Please design the floor of a bench shaker of up to 11 kg, which people lift by its edge. Datum: case centre at bench level; x right, y back, z up.

Below: four 36 mm feet, tops at z 14, M8 studs reaching z 28, at (±83,−107) and (±83,122).

Round the edge: a 2.5 mm plastic wall lands at z 33, outline 216.8 wide, y −149 to 157.4, front bowed R598, corners R28 front and R20 rear.

Screwed from below: 5 kg drive frame, z 31, M6, (±71,−16.5) and (±71,79.5); power supply, z 31, M3 entering 2 at most, (±58.5,−124.5) and (±58.5,−47.5); pillars, z 33, M4, (±92,−66) and (±63,147).

Screwed from above: circuit board, z 37, M3, (±45,93) and (±45,145); earth tags, z 31, M4, (93,70) and (93,−20).

Under the drive a trim weight spins about (0,31.5), radius 33.5, its underside at z 22.5. A 12 mm drain hose passes at (−57,122). Cooling air enters here. 2,000 a year.

The base carries everything, sets many heights and joins the earth leads, so I want one stiff metal piece. At 2,000 a year a die-casting tool pays, and A380 fills a 3 mm floor with walls of about 5 mm.

Each seat is a boss cast to its own height. Where screws come from below, the boss is hollow and leaves a 4 mm web, so that heads stay above the floor's underside. The web also sets the supply's screws: an M3 x 6 with a 0.5 mm washer enters 6 − 4 − 0.5 = 1.5 mm. A screw may be 0.24 mm over length, so it enters 1.74 mm at its longest, which leaves 0.26 mm of the supply's 2 mm for the casting. With a 3.5 mm web it would enter 2 mm, the limit with nothing to spare, and the longest would go 0.24 mm too far.

The pads over the feet are hollowed from inside to keep the metal even, round bosses tapped M8 right through. Board and earth bosses are tapped from above. A 3 mm lip stands 0.25 mm inside the plastic wall and locates it. Eighteen slots, 3 x 36 mm, let air in.

The model, in build123d:

```python
"""Base."""

import math
from build123d import *

def four(x, y, about=(0, 0)):
    return [(about[0] + i * x, about[1] + j * y) for j in (-1, 1) for i in (-1, 1)]


WIDTH, DEPTH, WALL = 220, 318, 2.5
FRONT_BOW, FRONT_R, REAR_R = 600, 30, 22
FOOT_H = 14
FLOOR_Z = 17
BASE_Z = 33
FLOOR_IN = (2.2, 11.3)
BASE_IN = (1.6, 8.4)
DRAIN = (-57, 122)
HOSE = (9, 12)
FEET = [(x, y) for y in (-107, 122) for x in (-83, 83)]
FOOT_D = 36
BASE_FLOOR, BASE_WALL, LIP_H, PAD_Z, PAD_T = 3, 4.5, 3, 31, 4  # PAD_T: the web over the screws' heads, which keeps the supply's screws from entering over 2
PILLARS = [(-92, -66), (92, -66), (-63, 147), (63, 147)]
EARTHS = [((93, 70), 0), ((93, -20), 180)]  # place and turn of the inlet's earth tag and of the supply's
BOARD_AT = (0, 111, 37)
BOARD_HOLES = four(45, 26, (0, 8))
SUPPLY_Y = -86
SUPPLY_HOLES = four(58.5, 38.5)
BLOCK_Y, THROW = 30, 1.5  # a 3 mm orbit
AXIS_Y = BLOCK_Y + THROW
CHASSIS_BOLTS = four(71, 48)


def frustum(low, high):
    return Solid.make_loft([low.outer_wire(), high.outer_wire()], ruled=True)


def rounded(size, r, at):
    with BuildSketch() as plan:
        RectangleRounded(*size, r)
    return Pos(at) * plan.face()


def rod(d, at, start, end):
    return Solid.make_cylinder(d / 2, abs(end - start), Plane((*at, min(start, end))))


def peg(d, at, root, tip, draft=1):
    """An upright round boss, or a core pin, d across at its tip."""
    wide = d / 2 + abs(tip - root) * math.tan(math.radians(draft))
    return Solid.make_cone(wide, d / 2, abs(tip - root), Plane((*at, root), z_dir=(0, 0, tip - root)))


def rib(size, at, root, tip, draft=0.6, r=0.3):
    """An upright rib or pad with this size at its tip."""
    more = abs(tip - root) * math.tan(math.radians(draft))
    return frustum(rounded([s + 2 * more for s in size], r + more, (*at, root)), rounded(size, r, (*at, tip)))


def case_plan(inset, front, z):
    """The case seen from above, drawn in by inset and its bowed front by front more."""
    w, nose, bow = WIDTH / 2 - inset, -DEPTH / 2 + inset + front, FRONT_BOW - inset
    corner = nose + bow - math.sqrt(bow ** 2 - w ** 2)
    with BuildSketch() as plan:
        with BuildLine():
            ThreePointArc((-w, corner), (0, nose), (w, corner))
            Polyline((w, corner), (w, DEPTH / 2 - inset), (-w, DEPTH / 2 - inset), (-w, corner))
        make_face()
        fillet(plan.vertices().group_by(Axis.Y)[0], FRONT_R - inset)
        fillet(plan.vertices().group_by(Axis.Y)[-1], REAR_R - inset)
    return Pos(Z=z) * plan.face()


BASE_PADS = ([(x, y + AXIS_Y, PAD_Z, 6.6, 12) for x, y in CHASSIS_BOLTS] + [(x, y + SUPPLY_Y, PAD_Z, 3.5, 7.5) for x, y in SUPPLY_HOLES]
             + [(*p, BASE_Z, 4.5, 9) for p in PILLARS])  # x, y, top, hole and the recess for the screw's head
BASE_TAPS = ([(*p, PAD_Z - 1, 8, PAD_Z - 1 - FOOT_H) for p in FEET] + [(*p, PAD_Z, 4, 8) for p, _ in EARTHS]
             + [(x + BOARD_AT[0], y + BOARD_AT[1], BOARD_AT[2], 3, 7) for x, y in BOARD_HOLES])  # x, y, top, thread and its depth


def base_openings():
    holes = [peg(hole, (x, y), z - PAD_T - 1, z + 1, 2) for x, y, z, hole, _ in BASE_PADS]
    vents = [rib((3, 36), (x, y), FLOOR_Z - 1, FLOOR_Z + BASE_FLOOR + 1, 4, 1.4) for x in range(-36, 37, 9) for y in (SUPPLY_Y, -25)]
    return holes + vents + [peg(HOSE[1] + 0.4, DRAIN, FLOOR_Z - 1, FLOOR_Z + BASE_FLOOR + 1, 2)]


floor = FLOOR_Z + BASE_FLOOR
with BuildPart() as base:
    add(frustum(case_plan(*FLOOR_IN, FLOOR_Z), case_plan(*BASE_IN, BASE_Z)))
    fillet(base.edges().group_by(Axis.Z)[0], 1.5)
    add(frustum(case_plan(BASE_IN[0] + WALL + 0.25, BASE_IN[1], BASE_Z), case_plan(BASE_IN[0] + WALL + 0.5, BASE_IN[1], BASE_Z + LIP_H)))
    with BuildPart(mode=Mode.SUBTRACT) as room:
        add(frustum(case_plan(FLOOR_IN[0] + BASE_WALL + 0.2, FLOOR_IN[1], floor), case_plan(BASE_IN[0] + BASE_WALL, BASE_IN[1], BASE_Z + LIP_H)))
        fillet(room.edges().group_by(Axis.Z)[0], 1.5)
    add([peg(FOOT_D - 2, p, FLOOR_Z + 0.5, FOOT_H, 35) for p in FEET])
    add([peg(FOOT_D - 8, p, floor + 0.5, FLOOR_Z, 35) for p in FEET], mode=Mode.SUBTRACT)
    add([peg(recess + 6, (x, y), floor - 1, z, 3) for x, y, z, _, recess in BASE_PADS])
    add([peg(recess, (x, y), FLOOR_Z - 1, z - PAD_T, 3) for x, y, z, _, recess in BASE_PADS], mode=Mode.SUBTRACT)
    add([peg(d + 5, (x, y), FLOOR_Z - 1 if d == 8 else floor - 1, z, 2.5) for x, y, z, d, _ in BASE_TAPS])
    add([rod(d, (x, y), z, z - depth) for x, y, z, d, depth in BASE_TAPS] + base_openings(), mode=Mode.SUBTRACT)

result = base.part
```
